- Rear rail of a rotisserie frame: ten skewers lie and turn in it, and it rests on the back rim of a charcoal trough.
- Datum: x from the middle, z up from the sockets that hold the skewers' points, y = 0 at the upright's face toward the fire. The end tabs that the rail is screwed to lie against its back, at y = 0.8.
- Skewers: flat, 3.5 to 7 mm wide and 1.5 to 2 mm thick, x = -216 to 216 at 48 mm pitch, lifted out by hand. Points lie 185 to 325 mm ahead, on socket floors at z = -4, and must stay lower than the shanks at every setting.
- End tabs: M4 threads at x = ±241.5, z = ±13.
- Side arms: webs at x = ±250. When narrow, the rail's ends pass between lips that start at x = ±235.5 and leave z = -27 to 27 free.
- Trough: 480 mm long inside, rim about 33 mm below the sockets. The rail must not slide off it.
- On a table the frame stands level at z = -43.
- Load: 15 N of food, and 25 N from a braced hand.
- 20,000 a year.

Open-topped notches let the cook lift a skewer out while the rest turn. They are 8 mm wide and 12 mm deep, with round bottoms 14 mm above the sockets. Over 185 to 325 mm that slopes the skewers by 6 to 3 degrees, down toward the points.

The rail is one strip of 0.8 mm stainless 430, folded into a step. The upright is 497 mm long and stops at z = ±26 near its ends, 1 mm clear of the lips. A 15 mm ledge rests on the rim. From it a foot drops to z = -43 inside the trough. Ledge and foot are 469 mm long, so they clear both the arms and the trough's ends.

Food alone, with the rail carried at its ends only, gives about 3 MPa at a notch; the hand's push is to be tested. Both long edges are hemmed, since hands and skewers pass over them. The die notches the flat strip before it hems and folds.

CAD program (FreeCAD, mm):

```python
"""Notched rail. y = 0 is the face toward the fire; the ledge rests on the grill's rim and the foot drops inside it."""

import math
import FreeCAD as App
import Part
from FreeCAD import Vector

T, R = 0.8, 1.2  # thickness, inside radius
AXIS = 43  # sockets above the floor
CLEAR_HOLE = 4.5
HEM_R, HEM_L = 0.8, 4.5
HEM_BEND = HEM_R + T
FOOT_L = 469  # ledge and foot; the foot drops inside the grill's rim
COUNT, PITCH = 10, 48
SOCKET_X = [(i - (COUNT - 1) / 2) * PITCH for i in range(COUNT)]
TAB_X = 251
SCREW_Z = (-13, 13)
SIDE_H = 64
LIP = 5
END_TAB_SCREW = 9.5
RAIL_L, LEDGE = 497, 15
RAIL_TOP = SIDE_H / 2 - LIP - 1  # kept low to pass under the lips at the narrowest setting
NOTCH_W, NOTCH_DEPTH = 8, 12  # the notches lie above the sockets: a slope of 3 to 6 degrees keeps each point on its socket's floor
RAIL_SCREWS = [(s * (TAB_X - END_TAB_SCREW), z) for s in (-1, 1) for z in SCREW_Z]


def hem(y, edge, side, length):
    """Open hem: the sheet's middle lies at y, ends at the height edge and returns on that side."""
    up = math.copysign(1, edge)
    z, tip = edge - up * HEM_BEND, edge - up * HEM_L
    middle = y + side * (HEM_R + T / 2)
    inner, outer = side * HEM_R, side * HEM_BEND
    x = -length / 2
    outer_arc = Part.Arc(
        Vector(x, middle - outer, z),
        Vector(x, middle, edge),
        Vector(x, middle + outer, z),
    ).toShape()
    leg = Part.makePolygon([
        Vector(x, middle + outer, z),
        Vector(x, middle + outer, tip),
        Vector(x, middle + inner, tip),
        Vector(x, middle + inner, z),
    ])
    inner_arc = Part.Arc(
        Vector(x, middle + inner, z),
        Vector(x, middle, z + up * HEM_R),
        Vector(x, middle - inner, z),
    ).toShape()
    joint = Part.makeLine(Vector(x, middle - inner, z), Vector(x, middle - outer, z))
    wire = Part.Wire([outer_arc] + leg.Edges + [inner_arc, joint])
    return Part.Face(wire).extrude(Vector(length, 0, 0))


def bend(shape, y, z):
    """Selects the lengthwise edge at y, z."""
    point = Vector(0, y, z)
    return min(shape.Edges, key=lambda e: e.CenterOfMass.distanceToPoint(point))


foot, hem_z = T / 2 - LEDGE, RAIL_TOP - HEM_BEND
ledge_top = T - SIDE_H / 2
ledge_bottom = ledge_top - T

# foot, ledge and wall
profile = [
    (-LEDGE, HEM_BEND - AXIS),
    (T - LEDGE, HEM_BEND - AXIS),
    (T - LEDGE, ledge_bottom),
    (T, ledge_bottom),
    (T, hem_z),
    (0, hem_z),
    (0, ledge_top),
    (-LEDGE, ledge_top),
]
outline = Part.makePolygon([Vector(-FOOT_L / 2, y, z) for y, z in profile + profile[:1]])
folded = Part.Face(outline).extrude(Vector(FOOT_L, 0, 0))
folded = folded.makeFillet(
    R, [bend(folded, T - LEDGE, ledge_bottom), bend(folded, 0, ledge_top)]
)
folded = folded.makeFillet(
    R + T, [bend(folded, -LEDGE, ledge_top), bend(folded, T, ledge_bottom)]
)

# the ends pass between the lips of the outer sides
wall = Part.makeBox(RAIL_L, T, RAIL_TOP + hem_z, Vector(-RAIL_L / 2, 0, -RAIL_TOP))

notch_r = NOTCH_W / 2
notch_bottom = RAIL_TOP - NOTCH_DEPTH
notch_arc = Part.Arc(
    Vector(-notch_r, -LEDGE, notch_bottom + notch_r),
    Vector(0, -LEDGE, notch_bottom),
    Vector(notch_r, -LEDGE, notch_bottom + notch_r),
).toShape()
notch_sides = Part.makePolygon([
    Vector(notch_r, -LEDGE, notch_bottom + notch_r),
    Vector(notch_r, -LEDGE, RAIL_TOP + NOTCH_DEPTH),
    Vector(-notch_r, -LEDGE, RAIL_TOP + NOTCH_DEPTH),
    Vector(-notch_r, -LEDGE, notch_bottom + notch_r),
])
notch = Part.Face(Part.Wire([notch_arc] + notch_sides.Edges)).extrude(Vector(0, 2 * LEDGE, 0))

openings = [notch.translated(Vector(x, 0, 0)) for x in SOCKET_X]
openings += [
    Part.makeCylinder(CLEAR_HOLE / 2, 2 * LEDGE, Vector(x, -LEDGE, z), Vector(0, 1, 0))
    for x, z in RAIL_SCREWS
]

result = folded.multiFuse([
    hem(foot, -AXIS, 1, FOOT_L),  # turned back under the ledge
    wall,
    hem(T / 2, RAIL_TOP, -1, RAIL_L),
]).removeSplitter()
result = result.cut(openings).removeSplitter()
Part.show(result)
```
